First reduction in a toy's wheel drive. The part takes motion from a worm and hands it to the next gear. z is measured along its own axis from the worm's centre line.

- Worm: nylon, one start, right hand, module 0.4, pitch radius 2.2 mm, up to 11,000 rpm. Its axis passes 6.4 mm away, at right angles.
- Next gear: nylon, 24 teeth, module 0.4, 20 degrees, profile shift -0.3, from z 1.7 to 3.7 mm, 7.2 mm away.
- It turns on a fixed steel pin 1.5 mm across, between faces at z -1.5 and 3.9 mm.
- Reduction: 21 to 1 from the worm, then 2 to 1.
- Load: a clutch downstream limits the torque here to about 0.0104 N m, either way.
- Greased, no upkeep, quiet enough for a living room.
- Yearly need: 200,000.

Moulding the wheel and its pinion as one piece avoids a press fit that could slip. Acetal suits both the nylon partners and the steel pin. The bore is 1.58 mm, with a chamfer at the end where the pin enters.

The wheel has 21 teeth and is 2.8 mm wide, centred on the worm. Its teeth are straight. The worm's thread rises only 5 degrees, so they still mesh, and the part comes straight out of the mould.

The pinion has 12 teeth. At 20 degrees that number would be undercut, so the profile is shifted by +0.3, which matches the next gear's -0.3 and keeps the centre distance. At 0.0104 N m the pinion's teeth carry 4.3 N over 2 mm of width, about 18 MPa with a form factor of 0.3. All roots are fully rounded to keep that stress from peaking.

The whole is 5.1 mm long and floats 0.3 mm.

The model, in CadQuery:

```python
"""Worm wheel."""

import math
import cadquery as cq

MODULE, PRESSURE, BACKLASH, SHIFT = 0.4, 20, 0.08, 0.3
WORM_WHEEL_Z = 21
PINION_Z = 12
LEVELS = (-1.4, 1.4, 3.7, 7.6)  # the wheel lies between the first and second, the pinion between the second and third; the last is not used here
LEAD_IN = 0.3
GEAR_PIN_D = 1.5


def teeth(count, z0, shift=0.0):
    """An involute wheel with a tooth on +x. Its roots are fully rounded."""
    pitch, angle = MODULE * count / 2, math.radians(PRESSURE)
    base, root, tip = pitch * math.cos(angle), pitch + MODULE * (shift - 1.25), pitch + MODULE * (shift + 1)

    def involute(r):
        a = math.acos(min(base / r, 1))
        return math.tan(a) - a

    def half(r):
        thickness = MODULE * (math.pi / 2 + 2 * shift * math.tan(angle)) - BACKLASH / 2
        return math.degrees(thickness / (2 * pitch) + involute(pitch) - involute(r))

    def at(r, turn):
        return r * math.cos(math.radians(turn)), r * math.sin(math.radians(turn))

    foot = min(root + base * math.sin(math.radians(180 / count - half(base))), base - 0.05)  # where the round meets the flanks
    middle_r = (base + tip) / 2
    profile = cq.Workplane("XY", origin=(0, 0, z0)).moveTo(*at(foot, -half(base)))
    for k in range(count):
        middle = k * 360 / count
        profile = (
            profile.lineTo(*at(base, middle - half(base)))
            .threePointArc(at(middle_r, middle - half(middle_r)), at(tip, middle - half(tip)))
            .lineTo(*at(tip, middle + half(tip)))
            .threePointArc(at(middle_r, middle + half(middle_r)), at(base, middle + half(base)))
            .lineTo(*at(foot, middle + half(base)))
            .threePointArc(at(root, middle + 180 / count), at(foot, middle + 360 / count - half(base)))
        )
    return profile.close()


bore = GEAR_PIN_D + 0.08
mouth = LEVELS[0]

wheel = teeth(WORM_WHEEL_Z, LEVELS[0]).extrude(LEVELS[1] - LEVELS[0])
pinion = teeth(PINION_Z, LEVELS[1], SHIFT).extrude(LEVELS[2] - LEVELS[1])

result = (
    wheel.union(pinion)
    .faces("<Z")
    .workplane(origin=(0, 0, mouth))
    .hole(bore)
    # The chamfer of the bore at its mouth
    .faces("<Z")
    .edges(cq.selectors.NearestToPointSelector((0, 0, mouth)))
    .chamfer(LEAD_IN)
)
```
